Each axle of a four-wheeled robot needs a cross beam; we build two a year, front and rear, and want them identical. Measure x outward from the body's end wall, y from the centreline, z from the floor.

The beam is welded to a pivot tube of 32 mm along x at y = 0, z = 124. The wheels stand at y = ±275.5, x = 97, each with up to 740 N. Their axle plates are welded on from y = ±207 outward. Two gearmotors, 60 mm across, lie end to end on the wheel axis at z = 76, between y = -140 and 140.

The front beam rocks ±5° under a bridge whose edge is at z = 160 out to y = ±80, with 3 mm rubber pads between. The rear one is held to the wall by M6 screws at y = ±130 and ±185, z = 124, through 2.5 mm packing strips that are welded to the beam and fill its gap to the wall. Motor leads of 6 mm leave through the wall at y = ±36, z = 76. Wall and bridge leave 155 mm in x.

The motors fill the middle of the space, so the beam has to go round them. A channel open downward does that with two bends: 150 wide, 110 high and 414 long, bent from 3 mm S235 and welded to the axle plates.

In x it leaves 2.5 mm at each side of the 155 mm space. Its top is at z = 150: a 5° swing lifts it 7 mm at y = 80, and with the 3 mm pad that just meets the bridge at 160.

Bending is greatest at the pivot: 740 · 0.2755 = 204 N m. The section modulus at the lower edges is about 18,000 mm³, so the stress is 11 MPa. Room sets this section, not strength. The pivot's 32.2 mm holes lie 26 mm below the top, close to the neutral axis, and cost little. But their edges come within 4 mm of the bends, too near to stay round in the press if they were cut to size in the flat sheet. So they are cut there at 24 mm, which keeps them 8 mm from the bends, and bored to 32.2 mm after bending, both in one setting, so that they line up for the tube. The program draws the finished beam, with 32.2 mm: the flat pattern must be given the 24 mm.

The leg toward the body has 30 mm lead holes, wide enough for grommets, and four 7 mm holes. Only the rear beam uses those four, but both get them, so one program cuts both.

CAD program (CadQuery, mm):

```python
"""Axle beam. Here x is measured from the robot's centre: the outside of the body's end wall is at x = 222."""

import cadquery as cq

SHEET = 3
BEND_R = 3
TUB_HALF = 222
TUB_LEAD = (36, 76)
TUB_BUS_D = 30

ROCKER_Z = 124
ROCKER_X = (TUB_HALF + 2.5, 374.5)
ROCKER_LOW = 40
ROCKER_TOP = 150
ROCKER_HALF = 207
ROCKER_TUBE = 32

PACKING_BOLTS = (130, 185)  # the rear beam is set level in these holes, and clamped to the body's end wall
PACKING_HOLE = 7

near, far = ROCKER_X
length = far - near
height = ROCKER_TOP - ROCKER_LOW

inside = (
    cq.Workplane("XY", origin=(near + SHEET, 0, ROCKER_LOW))
    .box(length - 2 * SHEET, 2 * ROCKER_HALF, height - SHEET, centered=(False, True, False))
    .edges("|Y and >Z")
    .fillet(BEND_R)
)

beam = (
    cq.Workplane("XY", origin=(near, 0, ROCKER_LOW))
    .box(length, 2 * ROCKER_HALF, height, centered=(False, True, False))
    .edges("|Y and >Z")
    .fillet(BEND_R + SHEET)
    .cut(inside)
)

wall = cq.Workplane("YZ", origin=(near, 0, 0))
beam = (
    beam.copyWorkplane(wall)
    .pushPoints([(0, ROCKER_Z)])
    .circle((ROCKER_TUBE + 0.2) / 2)
    .cutBlind(length)  # as finished: cut at 24 in the flat sheet, and bored to this size after bending
    .copyWorkplane(wall)
    .pushPoints([(side * TUB_LEAD[0], TUB_LEAD[1]) for side in (1, -1)])
    .circle(TUB_BUS_D / 2)
    .cutBlind(SHEET)
    .copyWorkplane(wall)
    .pushPoints([(side * y, ROCKER_Z) for side in (1, -1) for y in PACKING_BOLTS])
    .circle(PACKING_HOLE / 2)
    .cutBlind(SHEET)
)

result = beam
```
